We need the rod on which a pool cleaner's lid swings, through 95°, whenever the owner clears the turbine.

Measured from the middle of the rod, the lid's two eyes lie at 58.4 to 63.2 mm on each side. The forks of the rear panel begin at 64.5 and are closed at 69.4. They are open toward the front, by a mouth 0.36 mm narrower than the rod, which is pushed in sideways and snaps home. Eyes and forks will be bored to suit you, but an eye has only 4.2 mm from its axis to its surface and must keep 2 mm of plastic.

The worst load is someone lifting the flooded machine by its hose: 26 N at the hinge, shared by the two eyes. It stays in chlorinated water for years, with no grease. 100,000 a year.

A plain rod does it, because the closed ends of the forks already keep it from wandering, and their narrow mouths keep it from slipping out. It needs no head, groove or clip.

The eye allows a hole of 4.4 mm, so I take 4 mm bar. Each eye pulls with 13 N, 3.7 mm from the edge of its fork: 48 N mm. On a 4 mm section (6.3 mm³) that is under 8 MPa, so strength is no issue. The stiffness keeps both eyes in line over the long free middle.

The length is 138.4 mm, which leaves 0.2 mm at each end between the forks' closed faces.

I use 316 stainless for the chlorinated water. Bright bar comes at size, so the rod is only sawn, tumbled to take off the burrs that would cut the eyes, and passivated.

The part in CadQuery (millimetres):

```python
"""Hinge rod, along z from one end at the origin. Its middle, from which the brief measures, is at z = 69.2."""

import cadquery as cq

ROD = 4
TONGUE_Y = 64

ROD_END = TONGUE_Y + 5.2
d = ROD
length = 2 * ROD_END

result = cq.Workplane("XY").circle(d / 2).extrude(length)
```
